A plastic blade disc has to run true on the shaft of a mower's motor. Design the piece that joins them; heights are above the blades' plane.
- Shaft: 8 mm, pointing down, with a collar at 31 mm, a flat from 29 mm down, and its end at 12.5 mm. The end has an M4 thread for a screw with a 12 mm washer.
- Disc: bore 14.1 mm, 3 mm thick there, top face at 15 mm; three M4 screws from below on a 27 mm circle.
- A fixed collar of 40 mm bore surrounds the place from 17.5 mm upward, and is fitted after this piece; grass should find no easy way in.
- 2,800 rpm, both directions, 0.3 N m at peak.
- Wet grass. Yearly need: 30,000.

Running true at 2,800 rpm means that bore, spigot and disc seat must share one axis. I turn the part from 6061 aluminium and cut those three in the same set-up. It is light and stands wet grass.

It reaches from 31 down to 12 mm, half a millimetre past the shaft's end, so the end screw draws it firmly against the shaft's collar. A 14 mm spigot, 3 mm long, centres the disc. The flange is 5 mm thick, which gives the three M4 threads more than one diameter of grip.

The flange is 36 mm across and stands 2.5 mm up inside the fixed collar. The gap of about 2 mm turns a corner there, which keeps long grass out.

The barrel is 20 mm across. Its 6 mm wall holds an M4 set screw at 26 mm, on the shaft's flat. The flat pushes against the screw's flat tip, 2.5 mm across, so the lever is at most 1.25 mm: at 0.3 N m the screw sees about 0.3 / 0.00125 = 240 N. Over some 35 mm² of thread in the aluminium that is 7 MPa, which it bears easily.

CAD program (build123d, mm):

```python
"""Disc hub."""

from math import cos, radians, sin, tan
from build123d import *

HUB_SEAT_Z = 15
HUB_BOLT_R = 13.5
UP = Vector(0, 0, 1)


def around(r, count, start=0):
    return [(r * cos(radians(start + 360 * k / count)), r * sin(radians(start + 360 * k / count))) for k in range(count)]


def peg(x, y, z0, z1, d, draft=1):
    """A drafted pin: diameter d at z0, narrowing toward z1 (widening, if the draft is negative)."""
    at, h = Plane((x, y, z0), x_dir=(1, 0, 0), z_dir=UP * (z1 - z0)), abs(z1 - z0)
    return Solid.make_cone(d / 2, d / 2 - h * tan(radians(draft)), h, at) if draft else Solid.make_cylinder(d / 2, h, at)


def turned(profile):
    """A profile of (radius, z) revolved about z."""
    return Solid.revolve(Face(Wire.make_polygon([(r, 0, z) for r, z in profile])), 360, Axis.Z)


HUB_HOLES = around(HUB_BOLT_R, 3, 60)
HUB_D, HUB_FLANGE_T, HUB_BARREL_D, HUB_TOP, HUB_SPIGOT_D, HUB_FOOT, SPINDLE_D, SET_SCREW_Z, HUB_CHAMFER = 36, 5, 20, 31, 14, 12, 8, 26, 0.5

c, r, top = HUB_CHAMFER, SPINDLE_D / 2, HUB_SEAT_Z + HUB_FLANGE_T
with BuildPart() as hub:
    add(turned([(r, HUB_FOOT), (HUB_SPIGOT_D / 2 - c, HUB_FOOT), (HUB_SPIGOT_D / 2, HUB_FOOT + c), (HUB_SPIGOT_D / 2, HUB_SEAT_Z), (HUB_D / 2, HUB_SEAT_Z), (HUB_D / 2, top - c), (HUB_D / 2 - c, top),
                (HUB_BARREL_D / 2, top), (HUB_BARREL_D / 2, HUB_TOP - c), (HUB_BARREL_D / 2 - c, HUB_TOP), (r + c, HUB_TOP), (r, HUB_TOP - c)]))
    add([*(peg(x, y, HUB_SEAT_Z, top, 4, 0) for x, y in HUB_HOLES), Plane.YZ * peg(0, SET_SCREW_Z, 0, HUB_BARREL_D, 4, 0)], mode=Mode.SUBTRACT)

result = hub.part
```
